Through this part the owner of a pool cleaner sees how full the filter is, and from it the pump's 16 m³/h leave upward, pressing the machine down with at least 8 N. Taking the pump's axis and the top of the basket's rim as datum, y forward, the part sits in a frame with a round opening of radius 151.3 mm about y 127, whose lip ends at z 18, an 87.6 mm cut-out round the pump's axis, and bosses at (±152, 178), (±162, 90) and (±84, −32), z 3; it closes on the basket's rim (outer edge x ±131, y −6 to 178, hollowed round the pump to a radius of 55 mm about y −1) and on an 86 mm collar, its top at z −0.2, round the pump's outlet, whose 76 mm grille stands up to z 17. In front, the handle's hand hole starts at y 254 and has to stay free. A finger latch, 94 mm wide, turns 15° on 4 mm pins at y 233, z 21, with ears out to x ±42, hooks passing down at x ±21, y 237, and an 8 mm spring under it at y 217; 20,000 a year, in sun and chlorinated water.

It has to be clear and take knocks, so I choose polycarbonate, injection moulded between polished faces with a 2.7 mm wall. Sun yellows the plain grade and makes it brittle, so it has to be a UV-stabilised one. Dome and nozzle are one piece, which leaves no joint between them.

Inside, the nozzle narrows from 81 mm at its foot to a mouth of about 62 × 43 mm. Through 2,070 mm² the water rises at 2.15 m/s, and 4.4 kg/s × 2.15 gives 9.5 N. The mouth lies 13 mm behind the pump's axis, so the jet leans back. A straight throat ends 0.5 mm above the outlet's collar.

A rib follows the basket's rim and ends 0.3 mm above it, so little debris slips past without the lid having to press. In front, a notch takes the latch; its floor has a peg for the spring and an edge on which the hooks stop. The latch's pins go in through 6 mm holes in the flanks. Six tabs reach under the frame for the screws, and two 3 mm holes vent the dome.

The part in CadQuery (millimetres):

```python
"""Window. x runs across, y forward, z up; the brief's datum, the pump's axis at the top of the basket's rim, lies at y = -70, z = 195 here."""

import math
import cadquery as cq

DRAFT = 0.6  # usual draft of mouldings, degrees
SIDES = (1, -1)
SMALL = 2.9
PIN_PASS = 4.4
LID_WALL = 2.7
WINDOW_Y = 57
WINDOW_R = 151
WINDOW_Z, WINDOW_EDGE_Z, WINDOW_TOP = 195.3, 228, 240
WINDOW_FRONT = [(160, 157), (104, 157), (83, 179), (40, 177)]
WINDOW_VENTS = (99, 110)
WINDOW_SCREWS = [(s * x, y) for x, y in ((152, 108), (162, 20), (84, -102)) for s in SIDES]
PUMP_Y, NOZZLE_R, NOZZLE_NECK, NOZZLE_TOP, MOUTH_Y, MOUTH = -70, 43, 237, 252, -82, (34, 25.5)
SEAL_X, SEAL_REAR, SEAL_FRONT, SEAL_R = 127, -72, 104, 59  # the rib that closes on the basket
NOTCH_X = 48
NOTCH_Y = 137
LATCH_Y = 163
LATCH_Z = 216
LATCH_EARS = (35.5, 40.5)
HOOK_Y = 167.3
SPRING_Y = 147
SPRING_OD = 8
SPRING_WIRE = 0.7


def level(z):
    """A horizontal workplane at a height."""
    return cq.Workplane("XY", origin=(0, 0, z))


def both(half):
    """An outline from its right half."""
    return [*half, *[(-u, v) for u, v in half[::-1]]]


def clear(screw):
    return screw + 0.4


def lean(length, draft=DRAFT):
    return length * math.tan(math.radians(draft))


def seal_plan(more):
    """The rib round the basket's mouth."""
    side, rear, front = SEAL_X + more, SEAL_REAR - more, SEAL_FRONT + more
    r, middle = SEAL_R - more, PUMP_Y - 1
    x = math.sqrt(r**2 - (rear - middle) ** 2)
    return (
        cq.Sketch()
        .segment((x, rear), (side, rear))
        .segment((side, front))
        .segment((-side, front))
        .segment((-side, rear))
        .segment((-x, rear))
        .arc((-x, rear), (0, middle + r), (x, rear))
        .assemble()
        .vertices("not (<X or >X)")
        .fillet(6 + more)
        .reset()
        .vertices("<X or >X")
        .fillet(8 + more)
        .reset()
    )


def window_dome(wall):
    """The window's round part, cut off in front and notched for the latch."""
    low, r = WINDOW_Z - 2 * bool(wall), WINDOW_R - wall
    top, edge = WINDOW_TOP - wall, WINDOW_EDGE_Z - wall
    crown_r = ((r - 1.2) ** 2 + (top - edge) ** 2) / (2 * (top - edge))
    half = math.asin((r - 1.2) / crown_r) / 2
    outline = (
        cq.Workplane("XZ", origin=(0, WINDOW_Y, 0))
        .moveTo(0, low)
        .lineTo(r - 0.1, low)
        .lineTo(r - 1.2, edge)
        .threePointArc((crown_r * math.sin(half), top - crown_r * (1 - math.cos(half))), (0, top))
        .close()
    )
    profile = cq.Face.makeFromWires(outline.val())
    profile = profile.fillet2D(14 - wall, cq.Workplane(obj=profile).vertices(">>Z[-2]").vals())
    dome = cq.Workplane("XZ", origin=(0, WINDOW_Y, 0)).add(profile).revolve(360, (0, 0), (0, 1))

    front = level(WINDOW_Z - 3).polyline(both([(WINDOW_FRONT[0][0] + 20, -120), *WINDOW_FRONT])).close()
    if wall:
        front = front.offset2D(-wall, "intersection")
    front = front.extrude(WINDOW_TOP + 2 - (WINDOW_Z - 3), taper=11)

    rear = NOTCH_Y - 1 - wall
    notch_plan = (
        cq.Sketch()
        .push([(0, (rear + 200) / 2)])
        .rect(2 * (NOTCH_X + 1 + wall), 200 - rear)
        .reset()
        .vertices()
        .fillet(8 + wall)
        .reset()
    )
    depth = WINDOW_TOP + 2 - (WINDOW_Z + LID_WALL - wall * 2.5)
    notch = level(WINDOW_TOP + 2).placeSketch(notch_plan).extrude(-depth, taper=1.2)
    return dome.intersect(front).cut(notch)


def nozzle(wall):
    """A round throat up to the dome, and the cone that leans back from it to the oval mouth."""
    r, neck = NOZZLE_R - wall, NOZZLE_NECK - 0.6 * wall
    sections = [
        cq.Workplane("XY", origin=(0, y, z)).ellipse(across, fore).val()
        for z, y, across, fore in (
            (WINDOW_Z - 2 * bool(wall), PUMP_Y, r, r - 0.05),
            (neck, PUMP_Y, r - 0.5, r - 0.55),
            (NOZZLE_TOP + 0.4 * wall, MOUTH_Y - 0.75 * wall, MOUTH[0] - 1.35 * wall, MOUTH[1] - 2 * wall),
        )
    ]
    return cq.Workplane(obj=cq.Solid.makeLoft(sections, True))


def window_body(wall):
    low = WINDOW_Z - 2 * bool(wall)
    # roofs over the basket's rear corners
    roof = level(low).placeSketch(seal_plan(1.2 - wall)).extrude(WINDOW_Z + 11 - wall - low, taper=DRAFT)
    return window_dome(wall).union(roof).union(nozzle(wall))


rib = (
    level(WINDOW_TOP + 1)
    .placeSketch(seal_plan(1.5))
    .extrude(-(WINDOW_TOP + 1 - WINDOW_Z), taper=DRAFT)
    .cut(level(WINDOW_Z).placeSketch(seal_plan(-0.8)).extrude(WINDOW_TOP + 2 - WINDOW_Z, taper=DRAFT))
    .intersect(window_dome(LID_WALL / 2))
)

throat_r, throat_h = NOZZLE_R - 0.7, NOZZLE_NECK - WINDOW_Z
throat = (
    cq.Workplane(
        obj=cq.Solid.makeCone(
            throat_r, throat_r + lean(throat_h), throat_h, cq.Vector(0, PUMP_Y, WINDOW_Z), cq.Vector(0, 0, 1)
        )
    )
    .intersect(window_dome(LID_WALL / 2))
    .cut(nozzle(LID_WALL))
)

window = window_body(0).cut(window_body(LID_WALL)).union(throat).union(rib)

# screw tabs
for x, y in WINDOW_SCREWS:
    inward = (-x, WINDOW_Y - y, 0)
    reach = math.hypot(x, y - WINDOW_Y) - WINDOW_R + 1.5
    tab = (
        cq.Sketch()
        .polygon([(-4, -5), (reach, -8), (reach, 8), (-4, 5), (-4, -5)])
        .vertices("<X")
        .fillet(3)
        .reset()
        .circle(clear(SMALL) / 2, mode="s")
    )
    plane = cq.Plane(origin=(x, y, WINDOW_Z), xDir=inward, normal=(0, 0, 1))
    window = window.union(cq.Workplane(plane).placeSketch(tab).extrude(LID_WALL))

# the hooks pass here and stop on this edge
window = window.cut(
    level(WINDOW_Z - 1).center(0, (HOOK_Y + 200) / 2).rect(2 * (NOTCH_X - 10), 200 - HOOK_Y).extrude(6)
)

spring_r = (SPRING_OD - 2 * SPRING_WIRE - 0.6) / 2
window = window.union(
    cq.Workplane(
        obj=cq.Solid.makeCone(
            spring_r, spring_r - lean(4, 5), 4, cq.Vector(0, SPRING_Y, WINDOW_Z + LID_WALL), cq.Vector(0, 0, 1)
        )
    )
)

window = window.cut(level(WINDOW_TOP + 1).pushPoints([(0, y) for y in WINDOW_VENTS]).circle(1.5).extrude(-7))

# centres the latch
middle, thick, root, tip = LATCH_Y - 5, 1.8, WINDOW_Z, LATCH_Z + 3
less = lean(tip - root)
wedge = (
    cq.Workplane("YZ")
    .polyline(
        [
            (middle - thick / 2, root),
            (middle + thick / 2, root),
            (middle + thick / 2 - less, tip),
            (middle - thick / 2 + less, tip),
        ]
    )
    .close()
    .extrude(300, both=True)
)
blade = (
    cq.Workplane("XZ", origin=(0, middle, 0))
    .polyline(
        [
            (LATCH_EARS[-1] + 1.6, WINDOW_Z + 1),
            (LATCH_EARS[-1] + 1.8, LATCH_Z),
            (NOTCH_X + 1.5, LATCH_Z + 2),
            (NOTCH_X + 1.5, WINDOW_Z + 1),
        ]
    )
    .close()
    .extrude(thick, both=True)
    .intersect(wedge)
)
window = window.union(blade).union(blade.mirror("YZ"))

# the pin and its punch go in here
pin = (
    cq.Workplane("YZ", origin=(NOTCH_X - 1, LATCH_Y, LATCH_Z))
    .circle(PIN_PASS / 2)
    .extrude(6)
    .union(cq.Workplane("YZ", origin=(NOTCH_X + 5, LATCH_Y, LATCH_Z)).circle(3).extrude(60))
)
window = window.cut(pin).cut(pin.mirror("YZ"))

result = window
```
